Holds a stepper motor at the end of a 20 mm square slotted rail in a desk plotter. Heights are from the rail's axis.

- Motor: 42.3 mm square, shaft down on the rail's centre line, pilot 22 x 2 mm, four M3 threads on a 31 mm square, shaft 5 x 24 mm.
- Its pulley, 16 mm across, reaches 10.5 above and 4.7 below the belt's middle, which is at height 0. The belt enters the rail's side slots.
- The rail's underside, at -10, has a slot for M4 nuts. Only 22 mm of it, from the rail's end, is free.
- A hand may press 50 N down on the motor's outer edge. The belt pulls 24 N toward the rail.
- The motor's face may reach 62 °C.
- On one axis, two 6 mm leads must be tied to a side wall.
- 600 a year.

This is a hollow box with a tongue: the pulley turns inside, and the tongue screws under the rail. PETG softens near 70 °C, so the hand's load at 62 °C has to be tested. It prints on its side, so the layers run along the tongue, which takes the bending.

The deck's top is at 13. Pulley and pilot together need 12.5, which leaves 0.5 mm between them. The window is 31 mm wide and 18 high and is open at both ends for the belt. A hole in the floor clears the shaft's end.

The motor's axis stands 25 mm from the rail's end. The tongue is 21 mm long, 20 wide and 7 thick, with two M4 screws. A 50 N push on the motor's edge acts 51.7 mm from the first screw: 2,580 N mm over 127 mm³ gives 20 MPa.

Four 7.4 mm ways through the floor let the key and washers reach the motor screws from below. Two 3.2 x 1.6 mm slots in one wall take a cable tie for the leads.

The part in CadQuery (millimetres):

```python
"""Motor mount. Round the motor's axis, on the rail's centre line; the rail lies toward -x and butts on deck and floor."""

import math

import cadquery as cq

LEAD_IN = 0.5
M3_CLEAR = 3.4
M4_CLEAR = 4.5
M3_WASHER = (7, 3.2, 0.5)
TAB = 5
TONGUE_T = 7
RAIL = 20
HALF = RAIL / 2
RAIL_SCREWS = (5.5, 15.5)  # from the rail's end
MOTOR_HOLES = 31
PILOT_D = 22
MOTOR_OUT = 25
MOUNT_W, MOUNT_TOP, MOUNT_DECK, MOUNT_CORNER = 42, 13, 4, 3
MOUNT_WINDOW_W, TONGUE, TONGUE_ROOT, KEY_WAY_D = 31, 21, 15, 7.4
MOUNT_TIE_X, MOUNT_TIE_SLOT = 7, (3.2, 1.6)
WRAP_D = 6

low, deck = -HALF - TAB, MOUNT_TOP - MOUNT_DECK
seat_r = PILOT_D / 2 + 0.5

plan = (
    cq.Workplane("XY", origin=(-MOTOR_OUT, 0, low))
    .box(MOTOR_OUT + MOUNT_W / 2, MOUNT_W, MOUNT_TOP - low, centered=(False, True, False))
    .edges("|Z")
    .chamfer(MOUNT_CORNER)
)
tongue = (  # it runs on under the floor as a rib
    cq.Workplane("XY", origin=(-MOTOR_OUT - TONGUE, 0, -HALF - TONGUE_T))
    .box(TONGUE + TONGUE_ROOT, RAIL, TONGUE_T, centered=(False, True, False))
    .edges("|Z")
    .chamfer(2)
)
mount = plan.union(tongue).cut(cq.Workplane("XY").box(2 * MOTOR_OUT, MOUNT_WINDOW_W, 2 * deck))

# NEMA 17 pilot, with a peak that prints unsupported
flank = seat_r / math.sqrt(2)
pilot = (
    cq.Workplane("XY", origin=(0, 0, deck))
    .moveTo(-flank, flank)
    .threePointArc((0, -seat_r), (flank, flank))
    .lineTo(0, 2 * flank)
    .close()
    .extrude(MOUNT_DECK)
)
motor_screws = (
    cq.Workplane("XY", origin=(0, 0, deck))
    .rarray(MOTOR_HOLES, MOTOR_HOLES, 2, 2)
    .circle(M3_CLEAR / 2)
    .extrude(MOUNT_DECK)
)
lead_in = cq.Solid.makeCone(seat_r, seat_r + LEAD_IN, LEAD_IN, pnt=cq.Vector(0, 0, MOUNT_TOP - LEAD_IN))
mount = mount.cut(pilot).cut(motor_screws).cut(cq.Workplane(obj=lead_in))

# ways for the key and the washers, and room for the shaft's end
ways = (
    cq.Workplane("XY", origin=(0, 0, low))
    .circle(4)
    .rarray(MOTOR_HOLES, MOTOR_HOLES, 2, 2)
    .circle(KEY_WAY_D / 2)
    .extrude(deck + M3_WASHER[2] - low)
)
# slots for the tie that holds the gantry's leads
tie_slots = (
    cq.Workplane("XZ", origin=(MOUNT_TIE_X, MOUNT_W / 2, 0))
    .rarray(1, 2 * WRAP_D + MOUNT_TIE_SLOT[1], 1, 2)
    .rect(*MOUNT_TIE_SLOT)
    .extrude((MOUNT_W - MOUNT_WINDOW_W) / 2)
)
rail_screws = (
    cq.Workplane("XY", origin=(0, 0, -HALF))
    .pushPoints([(-MOTOR_OUT - at, 0) for at in RAIL_SCREWS])
    .circle(M4_CLEAR / 2)
    .extrude(-TONGUE_T)
)

result = mount.cut(ways).cut(tie_slots).cut(rail_screws)
```
